- One of two side plates of the fork on a lift cylinder's rod; two forks a machine, 160 plates a year.
- Datum: the axis of the fork's 25 mm pin; x away from the cylinder.
- The rod screws into a steel block between the plates. The block is 45 mm wide and reaches from x −115 to −90, and from 20 mm below the datum to 30 mm above.
- A rocker turns on the pin between the plates, 42 mm over its faces and with a 25 mm end radius. It folds in under the block.
- The pin holds 65 mm over both plates.
- The cylinder pulls with 34.6 kN and can push with 46.2 kN, shared by the two.
- The pin must not turn in the fork. Outdoors.

Between the 45 mm block and the pin's 65 mm there is room for 10 mm of plate on each side. The rocker then keeps 1.5 mm a side.

S355 carries the load easily at that thickness. With the plate 64 mm high, 39 mm of metal is left across the pin hole, and half the pull, 17.3 kN, gives 44 MPa. Half the push, 23.1 kN, presses on the hole with 92 MPa.

The plate is a plain rectangle from x −115, flush with the block's end, to x 50, with 20 mm radii at the nose. Being higher than the block, it leaves a ledge along both of the block's short edges, which are 25 mm long: 2 mm above and 12 mm below.

The upper ledge is too narrow for a weld that bears load, and a 5 mm fillet on the lower one alone would take half the push with 264 MPa, which is too much. So I have a second 5 mm fillet laid along the block's 50 mm edge that faces the pin. Both fillets end 5 mm short of the corner where they would meet, since the rocker passes it at 2.8 mm. Together they are 65 mm long and 3.5 mm thick at the throat, and take half the push with 102 MPa.

The outline is laser cut. I have the pin hole reamed through both plates after they are welded to the block, since welding would pull two finished holes out of line, and one plate has to grip the pin's pressed seat.

The part in CadQuery (millimetres):

```python
"""Fork cheek."""

import cadquery as cq

LINK_PIN = 25
LUG_T = 10
FORK_H = 64
FORK_NOSE = 50
FORK_BLOCK = (90, 115)  # welded on with 5 mm fillets, below it and on its side toward the pin; both end 5 short of their corner


def make_fork_cheek():
    return (
        cq.Workplane("XY", origin=(-FORK_BLOCK[1], 0, 0))
        .box(FORK_BLOCK[1] + FORK_NOSE, FORK_H, LUG_T, centered=(False, True, False))
        .edges("|Z and >X")
        .fillet(20)
        .faces(">Z")
        .workplane(origin=(0, 0, 0))
        .hole(LINK_PIN)
    )


result = make_fork_cheek()
```
